A winch hangs from a vertical spindle in two 6205 bearings (25 × 52 × 15) that share one housing bore of 51.98 mm, and this ring stands between their outer rings, 22 mm apart. The outer rings' faces run from 43.4 to 52 mm across, and a 32 mm sleeve of the same length turns with the spindle inside. Load, winch and overload together press down with 3.3 kN, which may pass through this ring from the upper bearing to the lower; a rubber ring under the housing keeps spray out, and 30 are needed a year.

What matters here is length: 22 mm, the same as the sleeve between the inner rings. If the ring is the longer of the two, tightening the spindle nut loads the balls against each other. Both faces are therefore turned, not just sawn.

An outside of 51.8 drops into the housing bore with 0.18 to spare, so it needs no press. The 45 mm bore keeps the ring on the bearing's face, clear of the seal, and 6.5 away from the turning sleeve.

That leaves 517 mm² of steel, and 3.3 kN gives 6 MPa. S355 tube, zinc plated, is ample.

The model, in CadQuery:

```python
"""Outer spacer."""

import cadquery as cq

B6205 = (25, 52, 15, 33.6)
HOUSING_L = 57
HOUSING_LIP = 5
SWIVEL_SPACER_L = HOUSING_L - HOUSING_LIP - 2 * B6205[2]
OUTER_SPACER = (51.8, 45)

d, bore = OUTER_SPACER
result = cq.Workplane("XY").circle(d / 2).circle(bore / 2).extrude(SWIVEL_SPACER_L)
```
